- Needed: 150 a year, for the forearm of an indoor camera robot.
- It spans two end pieces, and keeps the elbow and wrist axes parallel.
- Datum: the elbow piece's shoulder, z = 0. The wrist piece's shoulder is at z = 247. Both shoulders are Ø78, and the outside should run on flush.
- From each shoulder a Ø74.7 seat, 25 long, reaches into the tube for bonding.
- Each seat has a hole for a 4 mm cross pin, 12.5 from its shoulder; the two are in line.
- Load: 180 N m of bending at the elbow end at peak, and 16 N m of twist.
- A cable harness runs inside.

Stiffness for little weight means a thin tube as wide as the shoulders allow. Extruded 6061-T6 tube of 78 × 2 mm needs only sawing to 247 mm and work at its ends.

Each end is bored to 74.8 for 25.5 mm. That trues the bonding seat, leaves 0.05 mm all round for adhesive, and clears the seat's end by 0.5. The wall there is 1.6 mm, and bending gives 180,000 / 7,190 mm³ = 25 MPa, about a tenth of the alloy's yield. The adhesive sees at most 180,000 / (π × 37.35² × 25) = 1.6 MPa.

Two Ø4.1 holes, 12.5 from the ends, are drilled in line in one jig. The pins through them set the angle between elbow and wrist while the adhesive cures, and back up the bond.

CAD program (CadQuery, mm):

```python
"""Forearm tube."""

import cadquery as cq

FOREARM = 395
KEY_SLIP = 4.1
SOCKET = 48
FORE_D, FORE_WALL, FORE_LAP, FORE_FLANGE = 78, 2, 25, 4
FORE_END = 74.8
END_SPARE = 0.5
ELBOW_TOP = 96

FORE_TUBE_L = FOREARM - SOCKET - FORE_FLANGE - ELBOW_TOP
FORE_PINS = [(0, z) for z in (FORE_LAP / 2, FORE_TUBE_L - FORE_LAP / 2)]

bore, lap = FORE_D - 2 * FORE_WALL, FORE_LAP + END_SPARE
part = (
    cq.Workplane("XY")
    .circle(FORE_D / 2)
    .circle(bore / 2)
    .extrude(FORE_TUBE_L)
    .faces("<Z").workplane().circle(FORE_END / 2).cutBlind(-lap)
    .faces(">Z").workplane().circle(FORE_END / 2).cutBlind(-lap)
    .faces("<Z or >Z").edges(cq.selectors.RadiusNthSelector(0)).chamfer(0.3)
)
pins = (
    cq.Workplane("YZ", origin=(FORE_D / 2, 0, 0))
    .pushPoints(FORE_PINS)
    .circle(KEY_SLIP / 2)
    .extrude(-(FORE_WALL + 1))
)

result = part.cut(pins)
```
